Where a robot's left arm leaves its moulded gown, one piece has to carry the gown and close the gap round the turning arm. Measure along the shoulder axis from the robot's middle.

A fixed aluminium housing, 52 mm in diameter, runs out along the axis to 175; from 105 inward it has a larger flange. It offers an M4 thread on top at 117. The gown's wall is 4 mm thick, its curved outer face lies at about 146, and it has a 79.5 mm hole. The gown's width may stray by 2 mm on this side. The arm's barrel, 72 mm in diameter outside and 67 inside, turns on the same axis, with its inner end at 134. The piece carries half of a 4 kg gown and a push of 80 N, and visitors see its rim. We need 60 a year.

Its rim must follow the gown's double curve, which makes it a job for printing at 60 a year: sintered PA12, sanded and painted.

It is a cup on a sleeve. The drum, 79 mm outside, fills the gown's hole and carries it. A thin rim laps the gown's face out to a radius of 45 mm and hides the hole's edge. The cup is 75 mm inside, which leaves 1.5 mm round the arm's barrel, and its floor lies 3 mm behind the barrel's end, or 1 mm with the cup set fully outward.

The sleeve fits the housing with 0.3 mm of play. It bears over 14 mm, and its outside of 58.3 mm passes inside the barrel. A tongue 18 mm wide reaches in along the top of the housing to the M4 screw. Its slot lets the cup slide 2 mm each way to suit the gown's width before it is locked.

The part in build123d (millimetres):

```python
"""Left shoulder cup. x runs outward along the shoulder axis from the robot's middle; z counts up from the floor, with the axis at 1100; the robot faces -y."""

import math
from bisect import bisect
from build123d import *

SHOULDER_Z = 1100
ARM_X = 185
GOWN_FOOT = 506
GOWN_KNEE = 534
GOWN_ROWS = [(530, 159, 187, 180, 3.8, 3.8), (612, 137, 164, 146, 3.7, 3.4), (692, 114, 142, 114, 3.4, 3.0), (760, 98, 125, 91, 3.0, 2.8),
             (820, 91, 117, 83, 2.8, 2.6), (886, 94, 121, 86, 2.6, 2.5), (957, 108, 133, 96, 2.5, 2.5), (1020, 125, 147, 110, 2.45, 2.5),
             (1100, 146, 153, 127, 2.2, 2.6), (1180, 160, 152, 142, 1.9, 2.7), (1280, 168, 152, 156, 1.9, 2.7)]
PLACKET_ROWS = [(GOWN_FOOT, 0), (780, 0), (900, 2), (1000, 7), (1100, 8), (1280, 8)]  # height, depth of the channel between the lapels
PLACKET_HALF = 25
CUP_RIM = [(45, 1.1), (41, 1.6), (38.5, 2.6)]  # the blend where a shoulder leaves the gown: radius, height over the gown's face
CUP_D, CUP_BORE, CUP_X, CUP_WALL, CUP_HUB = 79, 75, 128, 3, 14  # the cup behind it, which carries the gown on the shoulder's housing
CUP_TONGUE, CUP_SCREW_X, CUP_SET = (110, 18), 117, 2  # its tongue's end and width; it slides to suit the gown's width
PRINT_PLAY = 0.3
HOUSING_D = 52


def polar(r, degrees):
    return r * math.cos(math.radians(degrees)), r * math.sin(math.radians(degrees))


def between(rows, at):
    """A table's row at any station, on a smooth curve through its rows."""
    k = min(max(bisect([row[0] for row in rows], at) - 1, 0), len(rows) - 2)
    before, a, b, after = rows[max(k - 1, 0)], rows[k], rows[k + 1], rows[min(k + 2, len(rows) - 1)]
    h = b[0] - a[0]
    t = (at - a[0]) / h
    return [(1 + 2 * t) * (1 - t) ** 2 * a[i] + t * t * (3 - 2 * t) * b[i]
            + h * t * (1 - t) * ((1 - t) * (b[i] - before[i]) / (b[0] - before[0]) - t * (after[i] - a[i]) / (after[0] - a[0])) for i in range(1, len(a))]


def oval(angle, half, depth, fullness):
    """Radius of a section that is an ellipse at fullness 2 and squarer above; the angle counts from the front."""
    return (abs(math.sin(angle) / half) ** fullness + abs(math.cos(angle) / depth) ** fullness) ** (-1 / fullness)


def blend(radii, soft):
    """The largest of the radii (the smallest, if soft is negative), with the crease between them rounded."""
    lead = max(radii) if soft > 0 else min(radii)
    return lead + soft * math.log(sum(math.exp((r - lead) / soft) for r in radii))


def ease(v):
    """A smooth step from 0 at v = -1 to 1 at v = 1."""
    v = min(max(v, -1), 1)
    return 0.5 + v * (3 - v * v) / 4


def lapel_radius(angle, z):
    """The gown without its placket."""
    half, front, back, full_front, full_back = between(GOWN_ROWS, blend([z, GOWN_KNEE], 2))
    return oval(angle, half, front, full_front) if math.cos(angle) > 0 else oval(angle, half, back, full_back)


def gown_radius(angle, z):
    r = lapel_radius(angle, z)
    return r - between(PLACKET_ROWS, z)[0] * ease((PLACKET_HALF - r * abs(math.sin(angle))) / 9) * (math.cos(angle) > 0)


def skin_point(radius, angle, z, depth=0):
    """A point that lies depth under a shell's outer face, and the outward normal there."""
    def at(a, h):
        return Vector(math.sin(a), -math.cos(a), 0) * radius(a, h) + Vector(0, 0, h)
    normal = (at(angle + 0.002, z) - at(angle - 0.002, z)).cross(at(angle, z + 0.5) - at(angle, z - 0.5)).normalized()
    return at(angle, z) - normal * depth, normal


def skin_plane(radius, z, reached, low=-90, high=90):
    """The plane that touches a shell at height z, at the first angle from low to high whose point has reached its place."""
    for _ in range(30):
        middle = (low + high) / 2
        point, normal = skin_point(radius, math.radians(middle), z)
        low, high = (low, middle) if reached(point) else (middle, high)
    return Plane(point, x_dir=Vector(0, 0, 1).cross(normal), z_dir=normal)


def rod(d, start, end):
    start, end = Vector(start), Vector(end)
    return Solid.make_cylinder(d / 2, (end - start).length, Plane(start, z_dir=end - start))


def block(x0, x1, y0, y1, z0, z1):
    return Solid.make_box(x1 - x0, y1 - y0, z1 - z0, Plane((x0, y0, z0)))


def shifted(points, x, y):
    return [(x + u, y + v) for u, v in points]


def round_shoulder(r, proud=None, x=None):
    """A ring about the left shoulder's axis: proud of the gown's face, or flat at x."""
    spots = shifted([polar(r, a) for a in range(0, 360, 15)], 0, SHOULDER_Z)
    points = [(x or skin_plane(gown_radius, z, lambda p: p.Y > y, 0, 180).origin.X + proud, y, z) for y, z in spots]
    return Wire([Edge.make_spline(points, periodic=True, parameters=list(range(len(points) + 1)))])


bore, (end, width), top = HOUSING_D + PRINT_PLAY, CUP_TONGUE, SHOULDER_Z + HOUSING_D / 2 + CUP_WALL
rim = [round_shoulder(r, proud) for r, proud in [(CUP_D / 2, 0.1), (CUP_RIM[0][0], 0.1), *CUP_RIM]]
with BuildPart() as cup:
    add(Solid.make_loft([round_shoulder(CUP_D / 2, x=CUP_X), *rim, round_shoulder(CUP_BORE / 10, x=CUP_X + 30)], ruled=True))
    add(rod(CUP_BORE, (CUP_X + CUP_WALL, 0, SHOULDER_Z), (ARM_X + 1, 0, SHOULDER_Z)), mode=Mode.SUBTRACT)
    add(rod(bore + 2 * CUP_WALL, (CUP_X + 1, 0, SHOULDER_Z), (CUP_X + CUP_HUB, 0, SHOULDER_Z)))
    add(block(end, CUP_X + 1, -width / 2, width / 2, SHOULDER_Z, top))
    add(rod(bore, (end, 0, SHOULDER_Z), (ARM_X, 0, SHOULDER_Z)), mode=Mode.SUBTRACT)
    with BuildSketch(Plane((CUP_SCREW_X, 0, top))):
        SlotCenterToCenter(2 * CUP_SET, 4.5)
    extrude(amount=-2 * CUP_WALL, mode=Mode.SUBTRACT)

result = cup.part
```
